Each flank of an airboat's herbicide tank is held down at two places, and the same part carries two cups that locate the cowl. Datum: on the deck, midway between two M4 anchors; v along the boat, u inward, z up. The anchors are at v ±60. The tank's pocket starts at u 29 and its flat top lies at z 26. Two sponge pads, 20 x 20 mm, sit on it at u 51, v ±60 and should be squeezed to 4 mm. Two cups with a 20 mm shank and a wider shoulder drop in from above at u 74, v ±60. The tank's raised middle begins at u 92, and the cowl is at z 38.7 above the cups. Capsized, the full tank pushes with 15 N at each pad; lifting the cowl pulls 9 N at each cup. Wet, with herbicide. 200 a year.

The pads ask for a face at z 30, the anchors for one at z 0. That is a Z bend, so I cut the part flat from 3 mm 5052-H32, which bends well and stands the wet bare, and bend both arms together.

Two arms, 28 mm wide, are joined by a 20 mm bar along the outer edge. One part thus holds its two arms square with one screw each. The upright stands at u 25.5, just outside the pocket. The arms end at u 88, 4 mm short of the tank's raised middle.

The worst section is at the screw: 15 x 51 + 9 x 74 = 1,431 N·mm. With the 4.5 mm hole taken out, 23.5 x 3² / 6 = 35 mm³ are left, so 41 MPa, about a fifth of yield.

The cups' holes are 20.2 mm, which leaves 3.9 mm of metal on each side. Only the cup's own pull acts there.

The model, in CadQuery:

```python
"""Tank clamp. Two arms press pads on the tank and carry the cowl's cups. The origin lies between its two screws, the toes toward +x"""

import cadquery as cq

M4_CLEAR = 4.5
DECK = 105
PILOT_PLAY = 0.2
TANK_Z = (44, 131)
CLAMP_X, CLAMP_Y, CLAMP_W, CLAMP_BAR, CLAMP_T, CLAMP_R = (415, 535), (55, 117.5, 166), 28, 20, 3, 3
PAD = (20, 20, 6)
PAD_SQUEEZE = 2
CLAMP_Z = TANK_Z[1] + PAD[2] - PAD_SQUEEZE  # the underside of the arms
ANCHOR_Y = 143
MAGNET_Y = 69
CUP_SHANK = 20

CLAMP_SPAN = CLAMP_X[1] - CLAMP_X[0]


def clamp_gap(height):
    """The room between a clamp's arms."""
    return (
        cq.Workplane("XY")
        .box(2 * ANCHOR_Y, CLAMP_SPAN - CLAMP_W, height, centered=(False, True, False))
        .edges("|Z")
        .fillet(5)
        .translate((ANCHOR_Y - CLAMP_Y[2] + CLAMP_BAR, 0, 0))
    )


def edge_at(x, z):
    """The edge across the clamp at x and z."""
    return cq.selectors.NearestToPointSelector((x, 0, z))


toe, riser, heel = (ANCHOR_Y - y for y in CLAMP_Y)
under = CLAMP_Z - DECK
top = under + CLAMP_T
front, back = riser + CLAMP_T / 2, riser - CLAMP_T / 2
width = CLAMP_SPAN + CLAMP_W

clamp = (
    cq.Workplane("XZ", origin=(0, width / 2, 0))
    .polyline([
        (heel, 0), (front, 0), (front, under), (toe, under),
        (toe, top), (back, top), (back, CLAMP_T), (heel, CLAMP_T),
    ])
    .close()
    .extrude(width)
    .edges(edge_at(front, under) + edge_at(back, CLAMP_T))
    .fillet(CLAMP_R)
    .edges(edge_at(front, 0) + edge_at(back, top))
    .fillet(CLAMP_R + CLAMP_T)
)
screws = cq.Workplane("XY").rarray(1, CLAMP_SPAN, 1, 2).circle(M4_CLEAR / 2).extrude(top + CLAMP_T)
cups = (
    cq.Workplane("XY", origin=(ANCHOR_Y - MAGNET_Y, 0, 0))
    .rarray(1, CLAMP_SPAN, 1, 2)
    .circle((CUP_SHANK + PILOT_PLAY) / 2)
    .extrude(top + CLAMP_T)
)

result = clamp.cut(clamp_gap(top + CLAMP_T)).cut(screws).cut(cups)
```
